Operators at a wet drum-filling station set the speed of an air-driven mixer with their fingers, often with wet or oily hands, and need a grip on the valve's stem to do it. The brass stem ends in a knurled pin, Ø5.03 mm and 5 mm long, standing on a Ø5.6 mm shoulder; with the valve shut, the top of a fixed hexagon nut, 16 mm across flats, lies 2.5 mm below that shoulder, and opening the valve takes five turns and lifts the stem 5 mm. Turning it is estimated to take 0.3 N·m, the grip must not slip on the pin or work loose, and the yearly need is 1,000.

Fingers have to pass 0.3 N·m through a small grip without slipping. At Ø13 mm that is 0.3/0.013 = 23 N on each side of the rim, and a knurl gives wet fingers a hold.

I turn the knob from free-cutting brass bar, which needs no mould for 1,000 a year, and nickel plate it for the wet station. It is 8 mm high, with 1 mm chamfers so that the knurl has no sharp ends.

The blind bore is Ø5 mm, 0.03 mm smaller than the pin, so the knob presses on and the pin's knurl bites into it. No cross screw is needed. The wall round the bore is 4 mm thick and carries the press fit easily. The bore is 6 mm deep for a 5 mm pin, so the knob comes to rest on the stem's shoulder and not on the pin's end. A 0.2 mm chamfer at its mouth starts the pin straight.

The model, in build123d:

```python
"""Valve knob. Knurled on its rim."""

from build123d import *

KNOB_D = 13
KNOB_H = 8
KNOB_SEAT = (5, 6)
KNOB_LEAD_IN = 0.2
UP = (Align.CENTER, Align.CENTER, Align.MIN)

with BuildPart() as knob:
    Cylinder(KNOB_D / 2, KNOB_H, align=UP)
    chamfer(knob.edges().filter_by(GeomType.CIRCLE), 1)
    Cylinder(KNOB_SEAT[0] / 2, KNOB_SEAT[1], align=UP, mode=Mode.SUBTRACT)
    chamfer(knob.edges(Select.LAST).sort_by(Axis.Z)[0], KNOB_LEAD_IN)

result = knob.part
```
